A ring on top of a rotary table's housing keeps the main bearing in place and dirt out. Datum: table axis, housing top z = 0.

- Bearing: outer ring 32 mm, standing 0.5 mm above the housing. A shim under it is picked so that the cover nips this ring by 0.02 mm. Its shields start at 28.2 mm diameter and its inner ring turns.
- The table's hub, 23 mm across, turns inside.
- Above, stop arms sweep round at z = 3.9.
- Four M3 threads on a 37 mm circle, at 40° to the line through the two mounting screws.
- Heads of two mounting screws, 8.5 mm across, lie 26 mm from the axis and must lift out past the ring.
- Load: 74 N upward from the bearing.
- Grease below, light oil mist above.
- 1,500 a year.

Everything has to happen in less than 3.9 mm of height. The ring is 3.5 mm high, which leaves 0.4 mm under the arms, and 43 mm across, which just clears the mounting screws' heads. It is turned from 6061-T6 bar, then milled and anodised.

Underneath, a recess of 32 mm, 0.5 mm deep, centres the cover on the bearing. It presses only on the outer ring, from 29.5 mm outward. Inside that, the underside is relieved to 1 mm above the housing, clear of shields and inner ring.

The bore is 23.6 mm: a gap of 0.3 mm round the hub keeps most dirt out without rubbing.

Normal M3 heads are 3 mm high and would stand in the arms' way. Low heads of 2 mm sit in notches with a floor 1.3 mm thick and end at 3.3 mm, below the top face. Each carries 74/4 = 19 N.

The part in FreeCAD (millimetres):

```python
"""Bearing cover."""

from math import cos, radians, sin
import FreeCAD as App
import Part
from FreeCAD import Vector

CLEARANCE = {2: 2.4, 2.5: 2.9, 3: 3.4, 5: 5.5}
LEAD_IN = 0.3
MAIN_BEARING = (20, 32, 7, 23.8)  # 6804
MAIN_BEARING_Z = 25.5
MAIN_BEARING_TOP = MAIN_BEARING_Z + MAIN_BEARING[2]
BODY_H = 32
COVER_D, COVER_H, COVER_CHAMFER = 43, 3.5, 0.5
COVER_BORE_D, COVER_RELIEF_D, COVER_RELIEF_H = 23.6, 29.5, 1
COVER_SCREW = 3
COVER_CIRCLE = 37
COVER_ANGLE = 40
COVER_ANGLES = (COVER_ANGLE, 180 - COVER_ANGLE, 180 + COVER_ANGLE, -COVER_ANGLE)  # all four heads stand over the housing's raised top, which is 34 wide and runs along x
COVER_NOTCH_W, COVER_FLOOR = 5.8, 1.3


def polar(radius, angle):
    return radius * cos(radians(angle)), radius * sin(radians(angle))


def chamfered(corners):
    """The (diameter, z) points of a closed half section, from corners (diameter, z) or (diameter, z, chamfer)."""
    points = []
    for before, (d, z, *size), after in zip([corners[-1], *corners], corners, [*corners[1:], corners[0]]):
        for other in (before, after) if size else ():
            way = Vector((other[0] - d) / 2, other[1] - z, 0).normalize() * size[0]
            points.append((d + 2 * way.x, z + way.y))
        if not size:
            points.append((d, z))
    return points


def half_section(corners):
    """The face that a turned piece is revolved from."""
    points = [Vector(d / 2, 0, z) for d, z in chamfered(corners)]
    return Part.Face(Part.makePolygon(points + points[:1]))


COVER_HOLES = [polar(COVER_CIRCLE / 2, angle) for angle in COVER_ANGLES]


def cover_section():
    """z = 0 lies on the body. The recess is piloted on the main bearing and clamps its outer ring."""
    ring = MAIN_BEARING_TOP - BODY_H
    return [(COVER_BORE_D, COVER_H, LEAD_IN), (COVER_D, COVER_H, COVER_CHAMFER), (COVER_D, 0), (MAIN_BEARING[1], 0, 0.15), (MAIN_BEARING[1], ring),
            (COVER_RELIEF_D, ring), (COVER_RELIEF_D, COVER_RELIEF_H), (COVER_BORE_D, COVER_RELIEF_H)]


def cover_notch():
    """The room for a screw head on +x, round at the screw and open to the rim."""
    x, end, w = COVER_CIRCLE / 2, COVER_D - COVER_CIRCLE / 2, COVER_NOTCH_W / 2
    start, stop = Vector(x, w, COVER_FLOOR), Vector(x, -w, COVER_FLOOR)
    arc = Part.Arc(start, Vector(x - w, 0, COVER_FLOOR), stop).toShape()
    sides = Part.makePolygon([stop, Vector(end, -w, COVER_FLOOR), Vector(end, w, COVER_FLOOR), start])
    return Part.Face(Part.Wire([arc] + sides.Edges)).extrude(Vector(0, 0, COVER_H))


cover = half_section(cover_section()).revolve(Vector(0, 0, 0), Vector(0, 0, 1), 360)
notch = cover_notch()
for angle in COVER_ANGLES:
    cover = cover.cut(notch.rotated(Vector(0, 0, 0), Vector(0, 0, 1), angle))
for x, y in COVER_HOLES:
    cover = cover.cut(Part.makeCylinder(CLEARANCE[COVER_SCREW] / 2, COVER_H + 2, Vector(x, y, -1)))

result = cover
Part.show(result)
```
